Above the pilot's legs, the top of a multicopter's welded frame is an open four-sided bay that would rack when one front rotor arm pulls harder than the other. One diagonal of 25 mm tube already crosses it. This brace runs from the right upper rail, 30 mm in diameter, to that diagonal. Measured from the node on the rail, the diagonal's axis is 405 mm away; the brace meets the rail at 48° and the diagonal at 64°, all in one plane. Another brace runs on from the diagonal's far side, about 9° off this line. The worst uneven thrust puts up to 0.9 kN along the brace, in either direction. A thin signal lead is tied beneath it. The yearly need is 30.

The load runs along the brace, so I check it as a strut. A 6061 tube of 25 × 2 mm has 145 mm² of section, and 0.9 kN gives 6 MPa. Over 405 mm with hinged ends Euler's formula gives about 40 kN, but so stocky a tube fails sooner: beside the seams, where welding softens it, it yields at about 110 MPa, or 16 kN. Strength therefore leaves a wide margin, and the 2 mm wall is chosen for welding to its neighbours.

The angled ends are the real work. The tube is sawn 6 mm short of both nodes, then hole saws of 30.4 and 25.4 mm cut the seats for rail and diagonal at their true angles. The seam then has an even gap all round. The brace stops at the diagonal and does not pass through it, so the diagonal stays whole. A single 3 mm hole through mid-length vents the closed tube. The lead needs no holes, since ties go round the outside.

The part in build123d (millimetres):

```python
"""Rear deck brace, drawn along +x from its node on the rail, with +y upward, square to the bay.

The nodes are reckoned in the craft's axes: +x left, +y aft, +z up."""

from collections import namedtuple
from build123d import *

RAIL_D, TUBE_D, RAIL_WALL, WALL, VENT_D = 30, 25, 3, 2, 3
HEAVY_WALLS = {"Nose post": 3, "Front arm post": 3, "Rear arm post": 3, "Tail post": 6, "Heel tube": 3, "Harness tube": 3,
               "Dash tube": RAIL_WALL, "Cage top tube": RAIL_WALL}
NOTCH_PLAY = 0.4  # the hole saw is this much larger than the tube that a notch fits
NOTCH_TIP = 6  # a tube is sawn this much short, so that its notch has blunt tips
BODY_X, NOSE_X, END_Y, OVERHANG = 345, 250, 1170, 25
FRONT_BEND_Y = -520
REAR_BEND_Y = 565
NOSE_TOP_Z, TAIL_TOP_Z = 708, 1006
NOSE_LOW_Z, BELLY_Z, TAIL_LOW_Z = 465, 272, 755
ARM_POST_Y, FRONT_POST_Y = 980, -495
REAR_POST_Y, PACK_POST_Y = 490, 700
FRONT_DIAGONAL, REAR_DIAGONAL = (-40, 760), (20, 840)  # y on the lower rail, z on the post
DECK_DIAGONAL_YS, NOSE_DIAGONAL_INSET = (-965, -610), 20
DECK_BRACE_YS, DECK_CROSSING_AT = (-1045, -580), 0.46  # y on the upper rails; share of the deck diagonal's length
DASH_Y, DASH_Z, DASH_HALF = -660, 926, 150
FRONT_STRUT, REAR_STRUT = (-1140, 90), (-548, 108)  # y on the upper rail, x on the dash tube
CAGE_Y, CAGE_Z, CAGE_HALF, CAGE_X = 532, 1380, 135, 100
LEG_Y, STAY_Y = 510, 1105
BRACE_AT, CAGE_CROSS_AT = (0.09, 0.58), 0.625  # shares of the leg's and the stay's length
LOWER_TIE_AT, UPPER_TIE_AT = (0.08, 0.52), (0.68, 0.87)
BOW_YS = (-420, 520)
SEAT_TUBE_YS, SEAT_BOSS_X = (-200, 70), 300
HARNESS_STAY = (115, 660)
NOSE_PACK_AT, FOOTREST_TUBE_AT, HEEL_TUBE_AT = 150, 430, 620  # along the nose floor
REAR_PACK_Z = 690  # height of the rear packs' middle
DECK_TUBE_YS = (740, 945)
BOSS_D, BOSS_PLAY = 16, 0.2
PILOT_D = 4.1
SKIN_HOLE_D = 4.2
FLOOR_RIVET_XS = (-240, 0, 240)
PANEL_RIVET_AT = (0.55, 0.8)
DECK_RIVET_XS = (-230, 0, 230)
SPRING_PIN_D = 5
PIN_HOLE_D = SPRING_PIN_D + 0.3
SKID_CLAMP_X = 312
PACK_X = 112
PACK_BOLT_X = 70
PACK_BOLT_Y = 195
KNEE_PACK_Y = BOW_YS[0] + PACK_BOLT_X
X, Y, Z = Vector(1, 0, 0), Vector(0, 1, 0), Vector(0, 0, 1)
BASE = (Align.CENTER, Align.CENTER, Align.MIN)
TAPER = (BODY_X - NOSE_X) / (END_Y + FRONT_BEND_Y)


def at(point, way=Z, across=None):
    """A place whose z points along way."""
    return Plane(origin=point, z_dir=way, x_dir=across).location


def stud(points, way, d, length, mode=Mode.ADD):
    with Locations(*[at(p, way) for p in points]):
        Cylinder(d / 2, length, align=BASE, mode=mode)


def bore(points, way, d, depth):
    stud(points, way, d, depth, Mode.SUBTRACT)


def half_width(y):
    return BODY_X - TAPER * max(0, FRONT_BEND_Y - y, y - REAR_BEND_Y)


def top(y, side=1):
    """The upper rail's axis at y."""
    return Vector(side * half_width(y), y, NOSE_TOP_Z + (TAIL_TOP_Z - NOSE_TOP_Z) * (y + END_Y) / (2 * END_Y))


def low(y, side=1):
    """The lower rail's axis at y."""
    nose = (NOSE_LOW_Z - BELLY_Z) * (FRONT_BEND_Y - y) / (END_Y + FRONT_BEND_Y)
    tail = (TAIL_LOW_Z - BELLY_Z) * (y - REAR_BEND_Y) / (END_Y - REAR_BEND_Y)
    return Vector(side * half_width(y), y, BELLY_Z + max(0, nose, tail))


def outward(y):
    """The left side's normal at y."""
    return Vector(1, TAPER * ((y > REAR_BEND_Y) - (y < FRONT_BEND_Y)), 0).normalized()


def other(v):
    return Vector(-v.X, v.Y, v.Z)


class Tube(namedtuple("Tube", "a b face")):
    """A straight tube between two nodes; its screws and bosses stand along face."""

    length = property(lambda self: (self.b - self.a).length)
    way = property(lambda self: (self.b - self.a).normalized())
    plane = property(lambda self: Plane(self.a, self.way, self.way.cross(self.face)))
    mirrored = property(lambda self: Tube(*map(other, self)))

    def share(self, part):
        return self.a + (self.b - self.a) * part


def pair(tube):
    return [tube, tube.mirrored]


def post(y):
    return pair(Tube(low(y), top(y), outward(y)))


def across(node, face=Z):
    return Tube(node, other(node), face)


RAIL_YS = (-END_Y - OVERHANG, FRONT_BEND_Y, REAR_BEND_Y, END_Y + OVERHANG)
TOP_WAY = (top(100) - top(0)).normalized()
TOP_FACE = X.cross(TOP_WAY)
NOSE_WAY = Vector(0, END_Y + FRONT_BEND_Y, BELLY_Z - NOSE_LOW_Z).normalized()
NOSE_FLOOR = Plane((0, -END_Y, NOSE_LOW_Z), X, X.cross(NOSE_WAY)).offset(TUBE_D / 2)
CAGE_TOP = Vector(CAGE_X, CAGE_Y, CAGE_Z)
CAGE_FACE = (top(STAY_Y) - top(LEG_Y)).cross(CAGE_TOP - top(LEG_Y)).normalized()
LEG, STAY = Tube(top(LEG_Y), CAGE_TOP, CAGE_FACE), Tube(top(STAY_Y), CAGE_TOP, CAGE_FACE)
BACK_FACE = STAY.way.cross(X).normalized()
PANEL_FACE = (Vector(0, DASH_Y, DASH_Z) - top(REAR_STRUT[0])).cross(X).normalized()
DASH_STRUT = Tube(top(REAR_STRUT[0]), Vector(REAR_STRUT[1], DASH_Y, DASH_Z), PANEL_FACE)
NOSE_STRUT_TOP = Vector(FRONT_STRUT[1], DASH_Y, DASH_Z)
NOSE_STRUT = Tube(top(FRONT_STRUT[0]), NOSE_STRUT_TOP, (NOSE_STRUT_TOP - top(FRONT_STRUT[0])).cross(X).normalized())
FRONT_SLOPE = Tube(low(FRONT_DIAGONAL[0]), Vector(BODY_X, FRONT_POST_Y, FRONT_DIAGONAL[1]), X)
DECK_DIAGONAL = Tube(top(DECK_DIAGONAL_YS[0], -1), top(DECK_DIAGONAL_YS[1]), TOP_FACE)
HARNESS_Z = top(REAR_POST_Y).Z


def nose_tube(distance):
    return [across(low(-END_Y + NOSE_WAY.Y * distance), NOSE_FLOOR.z_dir)]


TUBES = {
    "Nose post": post(-END_Y),
    "Front arm post": post(-ARM_POST_Y),
    "Front post": post(FRONT_POST_Y),
    "Rear post": post(REAR_POST_Y),
    "Pack post": post(PACK_POST_Y),
    "Rear arm post": post(ARM_POST_Y),
    "Tail post": post(END_Y),
    "Front diagonal": pair(FRONT_SLOPE),
    "Rear diagonal": pair(Tube(low(REAR_DIAGONAL[0]), Vector(BODY_X, REAR_POST_Y, REAR_DIAGONAL[1]), X)),
    "Gear post": pair(Tube(low(BOW_YS[0]), FRONT_SLOPE.share((BOW_YS[0] - FRONT_DIAGONAL[0]) / (FRONT_POST_Y - FRONT_DIAGONAL[0])), X)),
    "Nose top tube": [across(top(-END_Y))],
    "Nose bottom tube": [across(low(-END_Y))],
    "Nose diagonal": [Tube(top(-END_Y) - X * NOSE_DIAGONAL_INSET, low(-END_Y, -1) + X * NOSE_DIAGONAL_INSET, Y)],
    "Deck diagonal": [DECK_DIAGONAL],
    "Front deck brace": [Tube(top(DECK_BRACE_YS[0]), DECK_DIAGONAL.share(DECK_CROSSING_AT), TOP_FACE)],
    "Rear deck brace": [Tube(top(DECK_BRACE_YS[1], -1), DECK_DIAGONAL.share(DECK_CROSSING_AT), TOP_FACE)],
    "Toe tube": nose_tube(NOSE_PACK_AT - PACK_BOLT_X),
    "Nose pack tube": nose_tube(NOSE_PACK_AT + PACK_BOLT_X),
    "Footrest tube": nose_tube(FOOTREST_TUBE_AT),
    "Heel tube": nose_tube(HEEL_TUBE_AT),
    "Floor tube": [across(low(BOW_YS[0]))],
    "Knee pack tube": [across(low(KNEE_PACK_Y + PACK_BOLT_X))],
    "Seat tube": [across(low(y)) for y in SEAT_TUBE_YS],
    "Rear floor tube": [across(low(BOW_YS[1]))],
    "Harness tube": [across(top(REAR_POST_Y))],
    "Rear pack tube": [across(Vector(half_width(PACK_POST_Y), PACK_POST_Y, REAR_PACK_Z + z), -Y) for z in (-PACK_BOLT_Y, PACK_BOLT_Y)],
    "Front deck tube": [across(top(DECK_TUBE_YS[0]), -TOP_FACE)],
    "Rear deck tube": [across(top(DECK_TUBE_YS[1]), -TOP_FACE)],
    "Tail top tube": [across(top(END_Y))],
    "Tail bottom tube": [across(low(END_Y))],
    "Harness stay": pair(Tube(Vector(HARNESS_STAY[0], REAR_POST_Y, HARNESS_Z), top(HARNESS_STAY[1]), TOP_FACE)),
    "Dash tube": [across(Vector(DASH_HALF, DASH_Y, DASH_Z))],
    "Left nose strut": [NOSE_STRUT],
    "Right nose strut": [NOSE_STRUT.mirrored],
    "Left dash strut": [DASH_STRUT],
    "Right dash strut": [DASH_STRUT.mirrored],
    "Cage top tube": [across(Vector(CAGE_HALF, CAGE_Y, CAGE_Z))],
    "Left cage leg": [LEG],
    "Right cage leg": [LEG.mirrored],
    "Left cage stay": [STAY],
    "Right cage stay": [STAY.mirrored],
    "Cage brace": pair(Tube(LEG.share(BRACE_AT[0]), STAY.share(BRACE_AT[1]), CAGE_FACE)),
    "Cage cross tube": [across(STAY.share(CAGE_CROSS_AT), BACK_FACE)],
    "Lower cage tie": [Tube(other(STAY.share(LOWER_TIE_AT[0])), STAY.share(LOWER_TIE_AT[1]), BACK_FACE)],
    "Upper cage tie": [Tube(other(STAY.share(UPPER_TIE_AT[0])), STAY.share(UPPER_TIE_AT[1]), BACK_FACE)],
}


def from_middle(name, xs):
    return [TUBES[name][0].length / 2 - x for x in xs]


SKIN_BOLTS = {"Nose post": (35, 190), "Front arm post": (75, 230), "Front post": (75, 260, 475), "Rear post": (75, 300, 510),
              "Pack post": (60, 260, 460), "Rear arm post": (45, 290), "Tail post": (45, 210), "Front diagonal": (150, 340),
              "Rear diagonal": (150, 380)}
LEG_RIVETS, STAY_RIVETS = (110, 270, 440), (90, 310, 560)
PANEL_RIVETS = [round(DASH_STRUT.length * part) for part in PANEL_RIVET_AT]
PILOTS = {"Left cage leg": LEG_RIVETS, "Right cage leg": LEG_RIVETS, "Left cage stay": STAY_RIVETS, "Right cage stay": STAY_RIVETS,
          "Left dash strut": PANEL_RIVETS, "Right dash strut": PANEL_RIVETS, "Floor tube": from_middle("Floor tube", FLOOR_RIVET_XS[::2]),
          **{name: from_middle(name, FLOOR_RIVET_XS) for name in ("Heel tube", "Rear floor tube")},
          **{name: from_middle(name, DECK_RIVET_XS) for name in ("Front deck tube", "Rear deck tube")}}
PACK_BOLT_XS = [side * PACK_X + x for side in (-1, 1) for x in (-PACK_BOLT_X, PACK_BOLT_X)]
BOSSES = {**{name: from_middle(name, (-PACK_BOLT_Y, PACK_BOLT_Y)) for name in ("Toe tube", "Nose pack tube", "Floor tube", "Knee pack tube")},
          "Rear pack tube": from_middle("Rear pack tube", PACK_BOLT_XS), "Seat tube": from_middle("Seat tube", (SEAT_BOSS_X, -SEAT_BOSS_X))}
PIN_HOLES = {name: from_middle(name, (-SKID_CLAMP_X, SKID_CLAMP_X)) for name in ("Floor tube", "Rear floor tube")}


def vent(name):
    """A tube that is welded shut breathes and drains in the middle of its longest plain stretch."""
    marks = sorted([0, TUBES[name][0].length, *[mark for table in (SKIN_BOLTS, PILOTS, BOSSES) for mark in table.get(name, ())]])
    return [round(sum(max(zip(marks, marks[1:]), key=lambda ends: round(ends[1] - ends[0]))) / 2)]


VENTS = {name: vent(name) for name in TUBES if name not in ("Dash tube", "Cage top tube")}
DRILLED_BEFORE = ((BOSSES, BOSS_D + BOSS_PLAY, TUBE_D), (VENTS, VENT_D, TUBE_D))
DRILLED_AFTER = ((SKIN_BOLTS, SKIN_HOLE_D, TUBE_D), (PILOTS, PILOT_D, TUBE_D / 4), (PIN_HOLES, PIN_HOLE_D, TUBE_D))


def nearest(tube, mate):
    """The distance between two tubes' axes, and how far along the mate they come nearest."""
    offset, slant = tube.a - mate.a, tube.way.dot(mate.way)
    along = min(max((slant * offset.dot(mate.way) - offset.dot(tube.way)) / max(1 - slant ** 2, 1e-9), 0), tube.length)
    on_mate = min(max((offset + tube.way * along).dot(mate.way), 0), mate.length)
    along = min(max((mate.way * on_mate - offset).dot(tube.way), 0), tube.length)
    return (offset + tube.way * along - mate.way * on_mate).length, on_mate


def mates(name, copy=0):
    """What a tube is notched to and welded on: (copy's name, axis, diameter). One that lies in line with it is beyond its node."""
    members = [(rail, Tube(line(y0, side), line(y1, side), X), d) for y0, y1 in zip(RAIL_YS, RAIL_YS[1:])
               for rail, line, side, d in (("Upper rail-1", top, 1, RAIL_D), ("Upper rail-2", top, -1, RAIL_D),
                                           ("Left lower rail-1", low, 1, TUBE_D), ("Right lower rail-1", low, -1, TUBE_D))]
    for earlier in list(TUBES)[:list(TUBES).index(name)]:
        members += [(f"{earlier}-{k + 1}", tube, TUBE_D) for k, tube in enumerate(TUBES[earlier])]
    tube = TUBES[name][copy]
    return [member for member in members if nearest(tube, member[1])[0] < 1 and abs(tube.way.dot(member[1].way)) < 0.97]


NOTCH_REACH = 100


def notches(name):
    """The hole saw's cuts in a tube's own frame: start, direction, diameter and depth. A cut ends where its mate does."""
    tube, cuts = TUBES[name][0], []
    for _, mate, d in mates(name):
        node = nearest(tube, mate)[1]
        start, end = node + NOTCH_REACH, node - NOTCH_REACH * (node > 1)
        if node > mate.length - 1:
            start, end = node - NOTCH_REACH, node
        start, end = (tube.plane.to_local_coords(mate.a + mate.way * s) for s in (start, end))
        cuts.append((start, (end - start).normalized(), d + NOTCH_PLAY, (end - start).length))
    return cuts


def sawn_ends(name):
    short = NOTCH_TIP if mates(name) else 0
    return short, TUBES[name][0].length - short


def wall_of(name):
    return HEAVY_WALLS.get(name, WALL)


name = "Rear deck brace"

first, last = sawn_ends(name)
with BuildPart() as tube:
    with BuildSketch(Plane.YZ.offset(first)):
        Circle(TUBE_D / 2)
        Circle(TUBE_D / 2 - wall_of(name), mode=Mode.SUBTRACT)
    extrude(amount=last - first)
    for start, way, d, depth in notches(name):
        bore([start], way, d, depth)
    for table, d, depth in DRILLED_BEFORE + DRILLED_AFTER:
        if name in table:
            bore([(x, TUBE_D / 2 + 1, 0) for x in table[name]], -Y, d, depth + 2)

result = tube.part
```
